Under a cargo drone the load hangs from a plate below the battery tray. Four posts must carry it up to the hub, so that the thin tray doesn't.

- Each post fills the 118 mm between the hub plate's underside and the tray's floor.
- An M8 screw enters each end on the post's axis: 17 mm deep at the top, 16 mm at the bottom. The screws pass 9 mm holes in hub plate and tray.
- The flat end of a battery comes to rest 8 mm from the axis. It may touch the post but not be held off by it.
- At full thrust, the four posts together carry 1.45 kN in tension.
- The posts also keep hub and tray apart when the screws are tightened.

The aircraft works outdoors. 200 posts a year.

Tension is only 1,450 / 4 = 363 N a post, so the screws and the room settle the size, not the load. I turn the post from 14 mm bright bar of 6061. It leaves 3 mm of metal round an M8 thread, and over the threaded ends the stress is about 3.5 MPa.

A 16 mm bar is too thick for the battery. It fills the whole 8 mm, and in their 9 mm holes the screws let a post stand 0.5 mm off its place, where it holds the battery off by as much. The 14 mm post leaves the battery 0.5 mm at worst.

The length is 118 mm from face to face, and the full round faces bear on plate and tray when the screws are tightened. Four equal posts keep the tray level.

Both ends are alike, so the post can't go in upside down. Each has an M8 thread 20 mm deep, 3 to 4 mm more than the screws use, and the drill goes 5 mm further to give the tap room. A 0.5 mm chamfer breaks the edges.

CAD program (FreeCAD, mm):

```python
"""Cargo post."""

import FreeCAD as App
import Part
from FreeCAD import Vector

PITCH = {3: 0.5, 4: 0.7, 5: 0.8, 6: 1, 8: 1.25, 12: 1.75}
LEAD_IN = 0.5
PLATE_T = 3
HUB_HALF = 30  # half the gap between the hub's two plates; the posts stand under the lower one
HUB_FACE = HUB_HALF + PLATE_T
TRAY_T = 2
TRAY_Z = -153
FLOOR_Z = TRAY_Z + TRAY_T
CARGO_POST_D = 14  # leaves the battery 0.5 when the screws' play is used up


def hole(shape, start, normal, d, depth):
    """A hole that starts on a plane and runs against its normal."""
    return shape.cut(Part.makeCylinder(d / 2, depth, start, normal * -1))


def tapped(shape, start, normal, size, depth):
    """Blind thread, drilled four pitches deeper."""
    shape = hole(shape, start, normal, size, depth)
    return hole(shape, start, normal, size - PITCH[size], depth + 4 * PITCH[size])


CARGO_THREAD = 20
CARGO_POST_L = -HUB_FACE - FLOOR_Z

rod = Part.makeCylinder(CARGO_POST_D / 2, CARGO_POST_L)
rims = [e for e in rod.Edges if isinstance(e.Curve, Part.Circle)]
rod = rod.makeChamfer(LEAD_IN, rims)
for z, up in ((CARGO_POST_L, 1), (0, -1)):
    rod = tapped(rod, Vector(0, 0, z), Vector(0, 0, up), 8, CARGO_THREAD)

result = rod
Part.show(result)
```
